- Closes the top of the right front corner of a laser cutter and anchors the front end of a rail's bellows.
- Datum: x right from the machine's middle, y back from the front face, z from the floor.
- Corner cover below, welded to this part: outer faces at x = 1140 and y = 0, vertical edge rounded to 32, upper edge at z = 848.
- Front deck: ends at x = 900, surface at z = 850, flush with this part.
- Bed tube: top at z = 720, from y = 230 back. M5 threads at x = 950 and 1050, y = 262, with a millimetre of weld scatter.
- Bellows: frame 232 wide about x = 1021, top at 850, set against y = 240. Two M4 screws at x = 1006 and 1036, z = 817, put in from behind, with no access to the front side.
- Load: someone leaning on it, 300 N.
- One per machine, 200 yearly.

Three things meet here: a visible top, a wall for the bellows, and a foot on the bed. One blank of 2 mm DC01 can be all three, so I laser-cut and fold it, weld it to the corner cover and powder-coat both together.

The top follows the cover's outline with its 32 radius. At the rear it folds down at y = 240 into the wall that takes the bellows' frame. The middle of that wall, 150 wide, goes on down to the tube and turns back as a foot, so leaning loads go straight into the bed. The foot's two holes are 6.6 for M5, to take up the weld scatter.

Since nobody can reach behind the wall, its two holes are 5.4 for self-clinching M4 nuts. Along x = 901 a 40 mm flange stiffens the edge beside the deck and leaves a 1 mm seam. The flanges stop short of each other at the inner rear corner, which lets both be folded.

The part in CadQuery (millimetres):

```python
"""Right corner cap."""

import cadquery as cq

T = 2
SEAM = 0.5  # half the gap between two panels
LOOSE = {5: 6.6, 6: 8, 8: 11, 10: 13}  # holes for screws into the weldment, which take up its scatter
CLINCH_HOLE = {4: 5.4, 5: 6.4}
HALF = 1140
DECK = 850
INNER = 900  # half width between the corner posts, and between the side tubes
POST_Y, CORNER_R = 240, 32
SILL = 738  # top of the side skirts
TUBE_X = 1000
BED_TOP = 720
CAP_SCREWS = [(TUBE_X + x, 262) for x in (-50, 50)]
SADDLE_X = (INNER + 2 * T, HALF - T)
RISER_X = sum(SADDLE_X) / 2
FRAME_HOLE = 33
Y_BELLOWS_HOLES = [(x, DECK - FRAME_HOLE) for x in (-15, 15)]
BEND = 2 * T  # outside radius of the folds; the inside radius is T

start = INNER + 2 * SEAM

top = (
    cq.Workplane("XY", origin=(start + 2 * T, 0, DECK - T))
    .box(HALF - start - 2 * T, POST_Y - 3 * T, T, centered=False)
    .edges("|Z and >X and <Y")
    .fillet(CORNER_R)
)

back = (
    cq.Workplane("YZ", origin=(start + 3 * T, 0, 0))
    .moveTo(POST_Y - 20, DECK)
    .lineTo(POST_Y - BEND, DECK)
    .tangentArcPoint((BEND, -BEND))
    .lineTo(POST_Y, SILL + T)
    .line(-T, 0)
    .lineTo(POST_Y - T, DECK - BEND)
    .tangentArcPoint((-T, T))
    .lineTo(POST_Y - 20, DECK - T)
    .close()
    .extrude(HALF - T - SEAM - (start + 3 * T))
)

foot = (
    cq.Workplane("YZ", origin=(TUBE_X - 75, 0, 0))
    .moveTo(POST_Y - T, SILL + 10)
    .lineTo(POST_Y - T, BED_TOP + BEND)
    .tangentArcPoint((BEND, -BEND))
    .lineTo(POST_Y + 36, BED_TOP)
    .line(0, T)
    .lineTo(POST_Y - T + BEND, BED_TOP + T)
    .tangentArcPoint((-T, T))
    .lineTo(POST_Y, SILL + 10)
    .close()
    .extrude(150)
)

side = (
    cq.Workplane("XZ", origin=(0, POST_Y - 3 * T, 0))
    .moveTo(start + 20, DECK)
    .lineTo(start + BEND, DECK)
    .tangentArcPoint((-BEND, -BEND))
    .lineTo(start, DECK - 40)
    .line(T, 0)
    .lineTo(start + T, DECK - BEND)
    .tangentArcPoint((T, T))
    .lineTo(start + 20, DECK - T)
    .close()
    .extrude(POST_Y - 5 * T)
)

cap_holes = (
    cq.Workplane("XY", origin=(0, 0, BED_TOP))
    .pushPoints(CAP_SCREWS)
    .circle(LOOSE[5] / 2)
    .extrude(T)
)
bellows_holes = (
    cq.Workplane("XZ", origin=(RISER_X, POST_Y, 0))
    .pushPoints(Y_BELLOWS_HOLES)
    .circle(CLINCH_HOLE[4] / 2)
    .extrude(T)
)

result = top.union(back).union(foot).union(side).cut(cap_holes).cut(bellows_holes)
```
